- Job: cover the dust bin on top of a robot vacuum, flush with the deck. One per robot, 100,000 a year.
- Datum: robot's centre, y rearward, z from the floor.
- Recess: radius 117.2 mm, straight front edge at y -75.2, deck at z 66.5, floor at z 63.2. A button island, 67 mm wide at the front and 60 at the back, reaches in to y -60.2.
- Hinge: bearings 5 mm square along x, at y -91, z 62, from x 52.5 to 59 on each side. They lie under the deck, ahead of the recess.
- Way to the hinge: slots in the recess floor at x 59.5 to 70.5, back to y -47.5, widened inward to x 52.5 as far back as y -67.5, free at x 59 to 70.5 down to z 37, from y -67 forward to y -99. Inward of that a lead rises at x 53.5, y -84, and behind y -67 leads run under the floor at z 56 to 60.
- Catches: two walls at radius 117.2, 9° each side of the rear centre, lower edges at z 52.5, with 7 mm wide openings.
- Finger notch: in the deck at the rear centre, 18.5 mm wide, from y 111.5 to 127, with its floor at z 58.5 under the lid's edge.
- Opens 100° by one fingertip at the rear.

The bearings lie ahead of the seam and under the deck, so a straight hinge arm would cut through the deck's edge. Three curved swan necks on each side go down through the slot, pass under that edge and rise to a 4.6 mm stub. Their straight backs meet the deck at 100° and stop the lid.

It is injection moulded in ABS, which is stiff and springy enough for latches in one piece. The plate is 2 mm thick. Ribs 1.3 mm high fill the rest of the 3.3 mm recess, so the lid lies on its floor and ends flush. The edge leaves about 0.7 mm all round.

Two tongues, 5 mm wide and 1.7 thick at the root, snap under the catches. Each bends 0.75 mm to leave its catch, and up to 1 mm as the barb swings outward on its way up to the hinge's height. Over about 13 mm that is 1.5 x 1.7 x 1 / 13² = 1.5% strain; ABS yields at 2% or more. A ramp above the barb lets a finger pull it free. The barbs can be seen from above, so the mould forms them without a slide.

The model, in build123d:

```python
"""Lid."""

import functools
from build123d import *

WALL = 2  # shell, lid and chassis
RIB = 1.3
DRAFT = 1
RIB_DRAFT = 0.6  # ribs, posts and deep wells
PLAY = 0.25  # running fits in mouldings
SIDES = (1, -1)  # left, right
FAR = 200  # reach of cutters
DECK_Z = 66.5
UNDER_DECK_Z = DECK_Z - WALL
TRAY_Z = 63.2  # floor of the lid's recess
LID_R, LID_FRONT, LID_CORNER, LID_GAP = 116.5, -74.5, 8, 0.7
NOTCH_W, NOTCH_Y, NOTCH_SLANT, NOTCH_ROUND = 68, -59.5, 3.5, 10
WEAVE_PITCH, WEAVE_W, WEAVE_DEPTHS = 6, 1.2, (0.3, 0.15)  # moulded texture
HINGE_Y = -91
HINGE_Z = 62
ARM_X, ARM_T, ARM_W, ARM_END_W = (61.5, 65, 68.5), 2, 7, 6  # swan necks, three a side, narrower at the pivot
STUB_D, STUB_X = 4.6, 53.5
KEEPER_X = 54.5
KEEPER_W = 9
LATCH_W, LATCH_T, LATCH_Z, LATCH_BARB, LATCH_ANGLE = 5, 1.5, 52.5, 0.75, 9  # a snap tongue on each side of the finger notch
BIN_W = 104
BIN_L = 108
BIN_Y = 1


def polygon(*corners):
    """A face through corners (u, v), or (u, v, radius) where one is rounded."""
    with BuildSketch() as outline:
        with BuildLine():
            Polyline(*[c[:2] for c in corners], close=True)
        make_face()
        for corner in corners:
            if len(corner) > 2:
                fillet(outline.vertices().sort_by_distance((*corner[:2], 0))[0], corner[2])
    return outline.face()


def oblong(x, y, width, length, radius=0):
    with BuildSketch() as outline:
        with Locations((x, y)):
            RectangleRounded(width, length, radius) if radius else Rectangle(width, length)
    return outline.face()


def upright(outline, z0, z1):
    return Solid.extrude(Pos(0, 0, z0) * outline.face(), (0, 0, z1 - z0))


def tapered(outline, z0, z1, draft=DRAFT):
    """The outline, true to size at z0, drawn to z1 with its sides leaning in; out, if the draft is negative."""
    solid = upright(outline, z0, z1)
    sides = [face for face in solid.faces() if face.bounding_box().size.Z > 0.01]
    return solid.draft(sides, Plane((0, 0, z0), z_dir=(0, 0, z1 - z0)), draft)


def block(x0, x1, y0, y1, z0, z1, draft=0):
    outline = oblong((x0 + x1) / 2, (y0 + y1) / 2, abs(x1 - x0), abs(y1 - y0))
    return tapered(outline, z0, z1, draft) if draft else upright(outline, z0, z1)


def cross_rod(x0, x1, y, z, d):
    return Solid.make_cylinder(d / 2, abs(x1 - x0), Plane((x0, y, z), z_dir=(x1 - x0, 0, 0)))


def across(profile, x0, x1):
    """A profile in y and z, drawn along x."""
    return Solid.extrude(Plane.YZ.offset(x0) * profile, (x1 - x0, 0, 0))


def fin(profile, x, thickness, root_z, tip_z):
    """A rib with a profile in y and z, thickest at its root."""
    return across(profile, x - thickness, x + thickness) & block(x - thickness / 2, x + thickness / 2, -FAR, FAR, root_z, tip_z, RIB_DRAFT)


def both_sides(*solids):
    return [*solids, *[solid.mirror(Plane.YZ) for solid in solids]]


def both_latches(solid):
    return [Rot(0, 0, -s * LATCH_ANGLE) * solid for s in SIDES]


@functools.cache
def lid_outline(grow=0.0):
    with BuildSketch() as outline:
        Circle(LID_R)
        edge = [(FAR, -FAR), (FAR, LID_FRONT), (NOTCH_W / 2, LID_FRONT, 2), (NOTCH_W / 2 - NOTCH_SLANT, NOTCH_Y, NOTCH_ROUND)]
        add(polygon(*edge, *[(-c[0], *c[1:]) for c in edge[::-1]]), mode=Mode.SUBTRACT)
        fillet([v for v in outline.vertices() if abs(v.Y - LID_FRONT) < 0.01 and abs(v.X) > NOTCH_W], LID_CORNER)
        if grow:
            offset(amount=grow)
    return outline.face()


def swan_neck(x):
    """A hinge arm: it curls under the deck's edge, and its straight back meets the deck when the lid is open."""
    inner, back, front = LID_FRONT - HINGE_Y, -0.4, HINGE_Y - ARM_END_W - 0.7
    with BuildSketch() as profile:
        with Locations((HINGE_Y, HINGE_Z)):
            Circle(inner + ARM_W)
            Circle(inner, mode=Mode.SUBTRACT)
        add(oblong(HINGE_Y + back + inner, HINGE_Z - inner, 2 * inner, 2 * inner), mode=Mode.INTERSECT)
        add(polygon((LID_FRONT, HINGE_Z), (LID_FRONT + ARM_W, HINGE_Z), (LID_FRONT + ARM_W + 2, UNDER_DECK_Z + 0.5), (LID_FRONT + 0.3, UNDER_DECK_Z + 0.5), (LID_FRONT, UNDER_DECK_Z)))
        add(polygon((HINGE_Y + back, HINGE_Z - inner - ARM_W), (HINGE_Y + back, HINGE_Z - inner), (HINGE_Y + back - 0.2, HINGE_Z + 1), (front, HINGE_Z + 1), (front + ARM_END_W - ARM_W, HINGE_Z - inner - ARM_W, 4)))
    return fin(profile.face(), x, ARM_T, UNDER_DECK_Z + 0.5, HINGE_Z - inner - ARM_W)


def hinge_stub():
    """The pivot, on a bar that ties the swan necks' backs together."""
    side, end, front = ARM_X[0] - ARM_T / 2 - 0.3, KEEPER_X + KEEPER_W / 2 + PLAY, HINGE_Y - ARM_END_W - 0.5
    bar = lambda y: polygon((front, HINGE_Z - STUB_D / 2, 1), (y, HINGE_Z - STUB_D / 2), (y, HINGE_Z + 1), (front, HINGE_Z + 1))
    return across(bar(HINGE_Y - 0.7), side, ARM_X[-1]) + across(bar(HINGE_Y), end, side) + cross_rod(STUB_X, side, HINGE_Y, HINGE_Z, STUB_D)


def latch_profile():
    tip, face = LID_R + LID_GAP + LATCH_BARB, LID_R + 0.3
    return polygon((LID_R - LATCH_T - 0.2, UNDER_DECK_Z + 1), (face - LATCH_T, LATCH_Z - 4), (face - 0.3, LATCH_Z - 4), (tip, LATCH_Z - 1.2), (tip, LATCH_Z - 0.8), (face, LATCH_Z + 0.55), (LID_R, UNDER_DECK_Z + 1))


with BuildPart() as lid:
    add(tapered(lid_outline(), UNDER_DECK_Z, DECK_Z, 3))
    # ribs that stiffen it and on which it lies
    with BuildSketch(Plane.XY.offset(UNDER_DECK_Z)):
        add(lid_outline(-6))
        add(lid_outline(-6 - RIB), mode=Mode.SUBTRACT)
        with BuildSketch(mode=Mode.PRIVATE) as bars:
            with GridLocations(BIN_W - 14, 0, 2, 1):
                Rectangle(RIB, FAR + 50)
            with Locations((0, BIN_Y)), GridLocations(0, BIN_L - 26, 1, 2):
                Rectangle(FAR + 50, RIB)
            add(lid_outline(-6.5), mode=Mode.INTERSECT)
        add(bars.sketch)
    extrude(amount=TRAY_Z - UNDER_DECK_Z)
    # swan necks with their stubs, and the snap tongues
    add([*both_sides(hinge_stub().fuse(*[swan_neck(x) for x in ARM_X])), *both_latches(fin(latch_profile(), 0, LATCH_W, UNDER_DECK_Z + 1, LATCH_Z - 4))])
    # woven texture: fine V-grooves across and along
    count = int(LID_R / WEAVE_PITCH)
    for angle, depth in zip((0, 90), WEAVE_DEPTHS):
        groove = across(polygon((-WEAVE_W, DECK_Z + depth), (0, DECK_Z - depth), (WEAVE_W, DECK_Z + depth)), -FAR, FAR)
        add([Rot(0, 0, angle) * Pos(0, (k + 0.5) * WEAVE_PITCH) * groove for k in range(-count, count)], mode=Mode.SUBTRACT, clean=False)

result = lid.part
```
